- Closes the front of a box that houses a robot's zoom camera, and holds its window.
- The box's end is 84 mm wide and 82 mm high with 3 mm corners. Datum: its middle.
- M3 threads in the end at 37 mm to each side and 36 mm up and down.
- Window: a glass disc, 54 mm across and 2 mm thick, which lies inside the box against this part.
- Lens: 42 mm across, centred, its rim 5 mm behind the box's end. It must see past the edge when zoomed wide.
- Rain and hosing. It comes off to clean or change the glass.
- 30 a year.

A flat cover with one window needs no more than a laser-cut sheet. 5052 stands the weather under its paint, and 2 mm keeps it flat between four screws.

The opening is a compromise between glue and view. At 48 mm the glass overlaps by 3 mm all round, a fair seam for the adhesive, which has to hold the glass against a water jet from outside. The edge also stands 3 mm outside the lens. It ends 7 mm in front of the lens's rim, so even a ray from the rim can open by 23 degrees before it meets the metal. A thicker plate would narrow that.

The outline is the box's own, 84 x 82 mm with 3 mm corners, so nothing protrudes. Four 3.4 mm holes take M3 screws, and a liquid sealant closes the joint. The glass comes away with the plate, which makes it easy to clean.

CAD program (CadQuery, mm):

```python
"""Camera front."""

import cadquery as cq

CLEAR = {2.5: 2.9, 3: 3.4, 4: 4.5, 5: 5.5, 6: 6.6, 8: 9}
CASE_Y = 42
CASE_Z = 41
CASE_PLATE = 2
CASE_SCREWS = [(y, z) for y in (-37, 37) for z in (-36, 36)]


def case_plate(screws):
    return (
        cq.Workplane("XY")
        .box(2 * CASE_Y, 2 * CASE_Z, CASE_PLATE, centered=(True, True, False))
        .edges("|Z")
        .fillet(3)
        .faces(">Z")
        .workplane(origin=(0, 0, CASE_PLATE))
        .pushPoints(screws)
        .hole(CLEAR[3])
    )


def make_camera_front():
    return (
        case_plate(CASE_SCREWS)
        .faces(">Z")
        .workplane(origin=(0, 0, CASE_PLATE))
        .hole(48)
    )


result = make_camera_front()
```
